- Closes the rear of a driverless truck's electrics bay and carries its service controls.
- Datum: the truck's middle, and the flat top of the steel housing below. Sizes are sideways, height.
- A 2 mm lid lies on that housing.
- It fits inside plastic covers: inner faces at ±409 and height 276, with upper corners of 126 radius.
- M5 threads in the bulkhead it lies on: ±272 at 30 and 170.
- Emergency stop boxes behind it: M5 at ±323 and ±367, height 158; a 12 mm socket passes at ±345, 195.
- Four standard 22 mm panel devices: ±345 at 65 and 115.
- M6 threads in the covers, whose position varies by up to 0.7 mm: ±180 at 254 and ±387 at 60.
- Warm air from the electrics must escape low at both sides.
- Pushed by hand; indoors; 300 a year.

Everything this cover carries lies in one plane, so it is one flat laser-cut sheet, powder-coated. I choose 3 mm DC01. The outer controls sit beyond the bulkhead's screws, and thinner sheet would give more under a thumb.

The outline is 814 mm wide with 124 mm upper corners, which leaves an even 2 mm gap to the plastic covers. Its lower edge stands at 4, so it clears the lid by 2 mm.

Holes for the M5 screws are 5.5 mm. Those for the covers' M6 screws are 7.6 mm, because formed plastic varies and the screws need room to find their threads. The devices get 22.3 mm holes, and each stop box's socket a 14 mm one. Three slots of 60 x 5 mm below the controls on each side let the warm air out and are too narrow for a finger.

The part in build123d (millimetres):

```python
"""Back cover. Its heights, along y, are drawn from the floor: the flat top of the steel housing, the datum, is at y = 760."""

import math
from build123d import *

SIDES = (-1, 1)
CLEAR = {3: 3.2, 4: 4.5, 5: 5.5, 6: 6.6, 8: 9, 10: 11, 12: 13.5}
BODY_HALF = 383
BODY_TOP = 1010
DRAFT = 3
SLOPE = math.tan(math.radians(DRAFT))
EDGE_R = 130
WALL = 4
SEAM = 2
WEDGE_REACH = 22
SHELL_WEDGE_X = 180
SKIRT_WEDGE_Z = 820
BULKHEAD_Y = 576
CROSS_T = 10
BULKHEAD_FRONT = BULKHEAD_Y - CROSS_T
TOP_Z, TOP_T = 748, 12
BOX_TOP = TOP_Z + TOP_T
BACK_T = 3
BACK_SCREWS = [(s * 272, z) for s in SIDES for z in (790, 930)]
BUTTON_X, RESET_Z, KEY_Z, VENT_Z, BUTTON_HOLE = 345, 875, 825, 788, 22.3  # IEC 60947-5-1 panel hole
STOP_X = BUTTON_X
STOP_Z = 990
STOP_BOX_H = 60
STOP_HOLES, STOP_WAY_Z = [(s * 22, -STOP_BOX_H - 12) for s in SIDES], STOP_Z - 35


def shifted(points, dx=0, dy=0):
    return [(p[0] + dx, p[1] + dy, *p[2:]) for p in points]


def both(half):
    """The corners of a symmetric outline from those of its right half."""
    return [*half, *((-p[0], *p[1:]) for p in reversed(half))]


def outline(corners):
    """A face through corners (x, y) or (x, y, radius)."""
    if sum(a[0] * b[1] - a[1] * b[0] for a, b in zip(corners, [*corners[1:], corners[0]])) < 0:
        corners = corners[::-1]
    with BuildSketch() as flat:
        Polygon(*(c[:2] for c in corners), align=None)
        for c in corners:
            if len(c) > 2:
                fillet(flat.vertices().sort_by_distance((*c[:2], 0))[0], c[2])
    return flat.sketch


def holes(d, points):
    """Round holes in the sketch being drawn."""
    with Locations(*points):
        Circle(d / 2, mode=Mode.SUBTRACT)


SLANT_WALL = WALL / math.cos(math.radians(DRAFT))
SHELL_WEDGES = [(s * SHELL_WEDGE_X, BODY_TOP + BULKHEAD_FRONT * SLOPE - SLANT_WALL - WEDGE_REACH) for s in SIDES]
SKIRT_WEDGES = [(s * (BODY_HALF + BULKHEAD_Y * SLOPE - SLANT_WALL - WEDGE_REACH), SKIRT_WEDGE_Z) for s in SIDES]
STOP_SCREWS, STOP_WAYS = [p for s in SIDES for p in shifted(STOP_HOLES, s * STOP_X, STOP_Z)], [(s * STOP_X, STOP_WAY_Z) for s in SIDES]

inside = BULKHEAD_Y * SLOPE - WALL - SEAM
with BuildPart() as cover:
    with BuildSketch():
        add(outline(both([(BODY_HALF + inside, BOX_TOP + 4, 4), (BODY_HALF + inside, BODY_TOP + inside, EDGE_R - WALL - SEAM)])))
        holes(CLEAR[5], BACK_SCREWS + STOP_SCREWS)
        holes(14, STOP_WAYS)
        holes(CLEAR[6] + 1, SHELL_WEDGES + SKIRT_WEDGES)
        holes(BUTTON_HOLE, [(s * BUTTON_X, z) for s in SIDES for z in (RESET_Z, KEY_Z)])
        with Locations(*((s * BUTTON_X, VENT_Z + k * 12) for s in SIDES for k in (-1, 0, 1))):
            SlotOverall(60, 5, mode=Mode.SUBTRACT)  # vents
    extrude(amount=BACK_T)

result = cover.part
```
